Two of these boards stand 455 mm apart on uneven floors and carry a magazine rack's trough and handle; 600 are needed a year, within 240 mm of depth and 500 of height, and the shop's smallest cutter for boards is 4 mm. From the ground and centreline, two sides (20 x 190 mm, 467 long) lean out 8°, the middle of their lower edges 63.2 mm out and 24 up, with pegs 35 and 147 mm up each side, the upper one moving 1.2 mm as the side swells; the handle's 52 x 18 mm tongue, 5.5 long, is centred 403 mm up, with pegs 16 mm either side. Pegs have 7.9 mm shanks, 45 long, under 13 mm heads, and the handle may pull with 340 N, or bear a mug, up to 67 mm off centre.

The load runs up to the handle or down to the ground, so this is a 20 mm edge-glued pine panel with its grain upright. The worst pull bends the 42 mm neck with 340 x 67 mm = 22.8 N m, about 4 MPa.

The sides are 12 mm longer than the gap, so the housings are 6 mm deep. They are 0.3 mm wider than the boards, with 1.65 mm above each side for swelling. The upper side pegs get slots of 8.2 x 10.5 mm, which the 13 mm heads cover; the other four bores are 8 mm.

The feet touch out to about 70 mm, beyond the 67 mm load, so a mug cannot tip the rack. An 11 mm arch between them clears humps.

The router cuts housings, bores and outline in one set-up, which keeps them in line. The nick under the head is R2, the smallest cutter's radius. Edges are rounded R2, and R4 on the long tapers.

CAD program (CadQuery, mm):

```python
"""End. Grain upright, inner face up."""

from math import cos, radians, sin, tan
import cadquery as cq

BOARD_T = 20
EDGE_R = 2
LEAN = 8  # of the sides, and of the ends' straight edges
HEIGHT = 440
HEAD_ARCS = ((60, 15), (22, 60), (90, 30))  # radius and angle of crown, brow and cheek
NECK_W = 42
NECK_Z = 360
SWEEP_R = 110
SWEEP_ANGLE = 47  # then straight on to the shoulder
FOOT_W = 150
ARCH_W = 124
ARCH_H = 11
CORNER_R = 5
TAPER_R = 4  # the long straight edges are rounded more
NICK_R = 2  # the crease under the head keeps the radius of the smallest cutter
HOUSING_DEPTH = 6  # for the sides and the handle's tongues
HOUSING_FIT = 0.3  # over the varnished board
SWELL = 1.5  # room above each side, which moves across its grain
SLOT_L = 10.5  # under the head of each upper side peg, which moves with the side
SLOT_W = 8.2  # close, so that the peg shares the side's outward thrust with the housing
SIDE_W = 190
SIDE_Z = 24  # middle of the lower edge
SIDE_INSET = 5
SIDE_PEGS = (35, 147)  # from the lower edge
HANDLE_T = 18
HANDLE_Z = 403
HANDLE_PEGS = (-16, 16)
TONGUE_W = 52
BORE_D = 8
SWEEP_Y = NECK_W / 2 + SWEEP_R * (1 - cos(radians(SWEEP_ANGLE)))
SWEEP_Z = NECK_Z - SWEEP_R * sin(radians(SWEEP_ANGLE))
SHOULDER_Z = (SWEEP_Y - FOOT_W / 2 + SWEEP_Z * tan(radians(SWEEP_ANGLE))) / (tan(radians(SWEEP_ANGLE)) + tan(radians(LEAN)))


def edge_y(z):
    """Half the end's width at height z, below the shoulder."""
    return FOOT_W / 2 + z * tan(radians(LEAN))


SIDE_Y = edge_y(SIDE_Z) - (SIDE_INSET + BOARD_T / 2) / cos(radians(LEAN))


def on_side(up, inward=0):
    """(y, z) of a point of the back side: up from its lower edge, inward from its middle plane."""
    s, c = sin(radians(LEAN)), cos(radians(LEAN))
    return SIDE_Y + up * s - inward * c, SIDE_Z + up * c + inward * s


def on_end(up):
    """Where the front and the back side meet an end, so far up from their lower edges: (y, z, turn)."""
    y, z = on_side(up)
    return [(way * y, z, -way * LEAN) for way in (-1, 1)]


END_BORES = [(way * y, z) for way in (-1, 1) for y, z in map(on_side, SIDE_PEGS)] + [(y, HANDLE_Z) for y in HANDLE_PEGS]
SLOTS = on_end(SIDE_PEGS[1])
HOUSINGS = [(place, BOARD_T + HOUSING_FIT, SIDE_W + SWELL + HOUSING_FIT) for place in on_end((SIDE_W + SWELL) / 2)]
HOUSINGS += [((0, HANDLE_Z, 0), TONGUE_W + HOUSING_FIT, HANDLE_T + HOUSING_FIT)]
HOUSING_R = EDGE_R + HOUSING_FIT / 2


def end_outline():
    """The outline without the arch, drawn from the crown down to the foot and mirrored."""
    outline = cq.Workplane("XY").moveTo(0, HEIGHT)
    y, z, turn = 0, HEIGHT, 0
    for radius, angle in HEAD_ARCS:
        centre_y = y - radius * sin(radians(turn))
        centre_z = z - radius * cos(radians(turn))
        middle, turn = radians(turn + angle / 2), turn + angle
        y = centre_y + radius * sin(radians(turn))
        z = centre_z + radius * cos(radians(turn))
        outline = outline.threePointArc((centre_y + radius * sin(middle), centre_z + radius * cos(middle)), (y, z))
    half_sweep = radians(SWEEP_ANGLE / 2)
    return (
        outline.tangentArcPoint((NECK_W / 2, NECK_Z), relative=False)
        .threePointArc(
            (NECK_W / 2 + SWEEP_R * (1 - cos(half_sweep)), NECK_Z - SWEEP_R * sin(half_sweep)),
            (SWEEP_Y, SWEEP_Z),
        )
        .lineTo(edge_y(SHOULDER_Z), SHOULDER_Z)
        .lineTo(FOOT_W / 2, 0)
        .lineTo(0, 0)
        .mirrorY()
    )


taper = (
    cq.Workplane("XY")
    .polyline([(-edge_y(0), 0), (edge_y(0), 0), (edge_y(HEIGHT), HEIGHT), (-edge_y(HEIGHT), HEIGHT)])
    .close()
    .extrude(BOARD_T / 2, both=True)
    .edges("not(|X or |Z)")
    .fillet(TAPER_R)
)
arch = (
    cq.Workplane("XY")
    .moveTo(-ARCH_W / 2, 0)
    .threePointArc((0, ARCH_H), (ARCH_W / 2, 0))
    .close()
    .extrude(BOARD_T / 2, both=True)
)
end = end_outline().extrude(BOARD_T / 2, both=True).cut(arch)
end = end.edges("|Z").filter(lambda e: e.Center().y < SHOULDER_Z + 1).fillet(CORNER_R)
end = end.edges("|Z").filter(lambda e: abs(e.Center().y - NECK_Z) < 1).fillet(NICK_R)
end = end.faces("|Z").edges().fillet(EDGE_R)
end = end.intersect(taper)

# The housings set the boards in line with the bores
for (y, z, turn), width, height in HOUSINGS:
    housing = (
        cq.Workplane("XY")
        .box(width, height, HOUSING_DEPTH, centered=(True, True, False))
        .edges("|Z")
        .fillet(HOUSING_R)
        .rotate((0, 0, 0), (0, 0, 1), turn)
        .translate((y, z, BOARD_T / 2 - HOUSING_DEPTH))
    )
    end = end.cut(housing)

end = end.cut(cq.Workplane("XY").pushPoints(END_BORES).circle(BORE_D / 2).extrude(BOARD_T / 2, both=True))
for y, z, turn in SLOTS:
    end = end.cut(
        cq.Workplane("XY").center(y, z).slot2D(SLOT_L, SLOT_W, 90 + turn).extrude(BOARD_T / 2, both=True)
    )

result = end
```
